Someone may try to push a wire under the front of our transformer's shut hood, over the sill's lip and on to live parts. Design a barrier, fixed to the hood, that stops it behind that lip.

All places are for the shut hood: x from the middle, y = 0 at the tank's face with forward negative, z from the pad. The sill's front lip lies between y = -438 and -436 and its top is at z = 118. You can use the back of a hood flange at y = -420, from z = 125.5 to 137.5.

At the sides, the sill's lips have inner faces at |x| = 486. The hood's side baffles start at y = -420, with inner faces at |x| = 474 and lower edges at about z = 125 there, which slope down to z = 102 at y = -364. The hood swings up about y = -11, z = 770, and nothing may touch. It is used outdoors. 1,000 are needed a year.

To turn a wire down, the barrier must hang lower than the lip's top; to let the hood open, it must still swing over that lip. Its foot is at z = 112, 6 below the top. From the hinge axis the foot turns at √(409² + 658²) = 774.8, and the lip's nearest corner is at √(425² + 652²) = 778.3, so 3.5 remains. Hung 5 lower, it would strike.

A flat 2 mm S235 plate does this, laser cut without bends. It is 25.5 high, so its upper 12 covers the flange it is welded to. Once welded, it is painted with the hood, as bare S235 would rust outdoors.

The upper part is 947 wide and fits between the side baffles. Below z = 124 an ear at each end passes under them, to |x| = 483. The ears cover the corners, where a wire could otherwise pass, all but the 3 that they keep from the sill's side lips. A thinner wire can still slip through there, over the front lip at z = 118. Pushed straight, it runs on between side lip and side baffle, whose edge is below z = 118 from y = -402. One with a hooked tip could turn in before that, so try one at both corners of the first hood.

The part in FreeCAD (millimetres):

```python
"""Front barrier. It hangs behind the sill's front lip, as deep as the hood's swing lets it, and turns a wire down; its ears reach under the side baffles.
Here y is the height above the pad (the brief's z), and z points forward from the back of the hood's flange (the brief's y = -420)."""

import FreeCAD as App
import Part
from FreeCAD import Vector

TANK_W = 1000
LIP_X = 486
SHEET = 2  # sill and hood
FRONT_LIP_TOP, SIDE_LIP_TOP = 118, 124
HOOD_IN_W = TANK_W - 2 * SHEET
GROOVE_W = 24
SILL_SEAL_GAP = 7.5
FRONT_SHELF_Z = FRONT_LIP_TOP + SILL_SEAL_GAP
BAFFLE_FLANGE = 12
BARRIER_LAP = 6
BARRIER_PLAY = 3

foot = FRONT_LIP_TOP - BARRIER_LAP
width = HOOD_IN_W - 2 * GROOVE_W - 1
ears_width = 2 * (LIP_X - BARRIER_PLAY)

barrier = Part.makeBox(width, FRONT_SHELF_Z + BAFFLE_FLANGE - foot, SHEET, Vector(-width / 2, foot, -SHEET))
ears = Part.makeBox(ears_width, SIDE_LIP_TOP - foot, SHEET, Vector(-ears_width / 2, foot, -SHEET))
barrier = barrier.fuse(ears).removeSplitter()

result = barrier
Part.show(result)
```
